- Coloured face of a computer's control panel, seen through a window 137 wide and 32 mm high. Datum: the window's middle, x to the right, y up.
- It lies on a painted steel plate. The plate's ends fold forward 137 mm apart, with 1 mm inside radii.
- The window's upper and lower edges end 0.55 mm in front of the plate and must not touch the overlay.
- Parts that pass through, all centred on y = -0.5 (plate cut-out before painting, which makes it 0.2 mm smaller; bezel that covers it):
  - keyboard socket, x = -46.3: 18.3 round; 19.5
  - rocker, x = -4.4: 19.4 x 22.2; 21 x 24
  - two lamps, x = 26.6, 14.3 apart in y: 6.5 round; 7.8
  - reset button, x = 47.8: 13 x 14; 15.4 x 15.4
- Wiped with diluted alcohol.
- 200 a year.

Film is enough here, because the plate behind carries the controls. I cut the overlay from self-adhesive polycarbonate, 0.25 mm thick, which leaves 0.3 mm to the window's edges. That is too little: these edges are folded, and a bend 0.3 mm out of place lets them touch the film. They must be made 0.3 mm shorter, which still leaves 0.3 mm with such a bend. The model below holds only the overlay, so it doesn't have this change.

It is 134 mm wide, 0.5 mm clear of each of the plate's two bends. The flat length between their radii is 135 mm, but a film as wide as that would have no play: a bend 0.3 mm out of place, which is usual, would put one end on the radius, where it lifts and lets the alcohol in. At 134 mm, such a bend still leaves 0.2 mm for errors in cutting and sticking. It is 38 mm high, so 3 mm run on out of sight above and below the window, and a small error in sticking doesn't show.

The openings for rocker, lamps and reset button are 1 mm larger than the plate's painted cut-outs, so the film doesn't foul the snap-in bodies. With the film centred, the bezels hide every edge by at least 0.2 mm. The keyboard socket's hole is 18.3 mm, only 0.2 mm larger than its painted cut-out, and sets the film's place, but not its angle. The lamps are 73 mm away and their bezels cover only 0.25 mm, so a turn of 0.2 degrees about that hole would bare an edge. The film is therefore stuck on over two stepped plugs, one in the socket's cut-out and one in the reset button's.

CAD program (build123d, mm):

```python
"""Overlay."""

from build123d import *

ON = (Align.CENTER, Align.CENTER, Align.MIN)
BEND_R = 1.0
COAT = 0.2
WINDOW_W = 137
WINDOW_H = 32
OVERLAY_T = 0.25
END_PLAY = 0.5  # from each end to the plate's bend, which may be 0.3 out of place
CONTROL_Z = -0.5  # from the window's middle
DIN_X, ROCKER_X, LAMP_X, LAMP_PITCH, RESET_X = -46.3, -4.4, 26.6, 14.3, 47.8
DIN_HOLE, LAMP_HOLE, ROCKER_CUT, RESET_CUT = 18.1, 6.3, (19.2, 22), (12.8, 13.8)  # as painted


def control_holes(spare=COAT):
    with BuildSketch() as holes:
        with Locations((DIN_X, CONTROL_Z)):
            Circle((DIN_HOLE + COAT) / 2)
        with Locations((ROCKER_X, CONTROL_Z)):
            Rectangle(ROCKER_CUT[0] + spare, ROCKER_CUT[1] + spare)
        with Locations((LAMP_X, CONTROL_Z)), GridLocations(0, LAMP_PITCH, 1, 2):
            Circle((LAMP_HOLE + spare) / 2)
        with Locations((RESET_X, CONTROL_Z)):
            Rectangle(RESET_CUT[0] + spare, RESET_CUT[1] + spare)
    return holes.sketch


with BuildPart() as overlay:
    Box(WINDOW_W - 2 * (BEND_R + END_PLAY), WINDOW_H + 6, OVERLAY_T, align=ON)
    extrude(control_holes(spare=1), amount=OVERLAY_T, mode=Mode.SUBTRACT)

result = overlay.part
```
